A thin tension spring links the two finger levers of a tape picker. Each lever needs a post for the spring's hook.

Heights are from the top of the lever's boss.

- Seat: a blind hole in glass-filled nylon, 1.485 mm wide and 3.1 mm deep. The post is pressed in and never comes out.
- Spring: 2.4 mm outside, wire 0.4 mm, hooks 1.6 mm inside. It lies with its axis at 1.3 mm and turns a little on the post as the levers swing.
- The hook must not climb off.
- A circuit board passes overhead at 3.7 mm.
- Pull: about 3 N sideways.

With two in each picker, 10,000 are used a year.

The spring's hook sets the diameter: 1.5 mm leaves 0.1 mm of play inside 1.6 mm. The same diameter is a light press in the 1.485 mm seat, where a knurled tip bites into the nylon.

A headed pin of C10C steel wire suits this size and number, because heading makes the shank and the head in one stroke. The shank is 5.7 mm long. The seat's floor stops it after 3.1 mm, so the 2.6 mm left under the head gives the 2.4 mm spring 0.1 mm above and below, with no gauge needed at the press.

The head is 2.8 mm across, wider than the hook's opening, and 0.6 mm high. It ends at 3.2 mm, 0.5 mm under the board. A pull of 3 N at 1.3 mm bends the shank with 3.9 N mm, about 12 MPa.

The model, in build123d:

```python
"""Spring pin. Origin: under the head, 2.6 mm above the top of the lever's boss."""

from build123d import *

LEAD_IN = 0.3
SPRING_PIN_D = 1.5
SPRING_PIN_L = 5.7
SPRING_PIN_HEAD = (2.8, 0.6)
ADD = Mode.ADD


def level(axis, at):
    return {"X": Plane.YZ.offset(at), "Y": Plane.XZ.offset(-at), "Z": Plane.XY.offset(at)}[axis]


def outline(points, r=0):
    turning = sum(a[0] * b[1] - a[1] * b[0] for a, b in zip(points, [*points[1:], points[0]]))
    with BuildSketch() as sketch:
        Polygon(*(points if turning > 0 else points[::-1]), align=None)
        if r:
            fillet(sketch.vertices(), r)
    return sketch.sketch


def turned(places, profile, mode=ADD, axis="Z"):
    """Revolves a profile of (radius, level) about each place."""
    way = -1 if axis == "Y" else 1
    points = [(r, way * h) for r, h in [(0, profile[0][1]), *profile, (0, profile[-1][1])]]
    solid = revolve(Plane.XZ * outline(points), Axis.Z, mode=Mode.PRIVATE)
    return add([level(axis, 0) * Pos(*place) * solid for place in places], mode=mode)


def spring_pin_shank():
    r = SPRING_PIN_D / 2
    return [(r - 0.2, -SPRING_PIN_L), (r, LEAD_IN - SPRING_PIN_L), (r, 0)]


shank = spring_pin_shank()
head = SPRING_PIN_HEAD

with BuildPart() as pin:
    turned([(0, 0)], [*shank, (head[0] / 2, 0), (head[0] / 2, head[1])])
    fillet(pin.edges().sort_by(Axis.Z)[-1], 0.3)

result = pin.part
```
